- Holds the camera at the front of an electronics tray that slides, camera first, through a sealed tube.
- Datum: the tube's axis, seen from the front, mm; y is up.
- In place, the plate stands inside a round cap with a 66 bore.
- Camera: 45 g, a 28 mm square case on the axis, four M2 screws at ±11, ±11, put in from behind.
- Tray: two tabs with M3 nuts at x ±22, y -7.
- Two sockets project into the tube, to 29.6 from the axis: one straight above, with leads hanging from it, and one 30 degrees to the right of straight down. The plate must pass both, and leave room for the second one's lead.
- A small plug connector, 10 x 7, is glued to the front at x 0, y -19; its wires go through to the back.
- Dry air; 2,000 a year.

Nothing here needs a third dimension, so the plate is laser-cut from 2 mm 5052 sheet and black anodised. A 45 g camera hardly loads it.

Its outline is a circle of 65.5 mm, which leaves 0.25 mm all round in the cap's bore, so the cap keeps the lens near the axis. Two cuts let it past the sockets. At the top, a notch 28 mm wide goes down to 19 mm above the axis. That leaves 10.6 mm below the socket for its leads, and stays 5 mm above the camera's case. Toward the lower socket, a flat 26 mm from the axis clears it by 3.6 mm.

The holes follow the neighbours: 2.4 mm for the camera's screws, 3.4 mm for the tray's, and 4 mm behind the connector for its wires.

The model, in build123d:

```python
"""Camera plate."""

import math
from build123d import *

ACCESSORY_TURN = 30
TAB_HOLE_Z = -7
FRONT_TAB_X = 22
PLATE_D, PLATE_T, CAMERA_SCREW = 65.5, 2, 11
PLATE_NOTCH, PLATE_FLAT = (28, 19), 26  # the plate passes both sockets and their leads: width and height of its notch, distance of its flat
COUPLER_Z = -19
COUPLER_WAY = 4
SIDES = (-1, 1)


def polar(radius, degrees):
    return radius * math.cos(math.radians(degrees)), radius * math.sin(math.radians(degrees))


def camera_screws():
    return [(s * CAMERA_SCREW, t * CAMERA_SCREW) for s in SIDES for t in SIDES]


with BuildPart() as plate:
    with BuildSketch():
        Circle(PLATE_D / 2)
        with Locations((0, PLATE_NOTCH[1] + PLATE_D / 2)):
            Rectangle(PLATE_NOTCH[0], PLATE_D, mode=Mode.SUBTRACT)
        with Locations(polar(PLATE_FLAT + PLATE_D / 2, ACCESSORY_TURN - 90)):
            Rectangle(PLATE_D, PLATE_D, rotation=ACCESSORY_TURN, mode=Mode.SUBTRACT)
        with Locations((0, COUPLER_Z)):
            Circle(COUPLER_WAY / 2, mode=Mode.SUBTRACT)
        with Locations(*camera_screws()):
            Circle(1.2, mode=Mode.SUBTRACT)
        with Locations(*[(s * FRONT_TAB_X, TAB_HOLE_Z) for s in SIDES]):
            Circle(1.7, mode=Mode.SUBTRACT)
    extrude(amount=PLATE_T)

result = plate.part
```
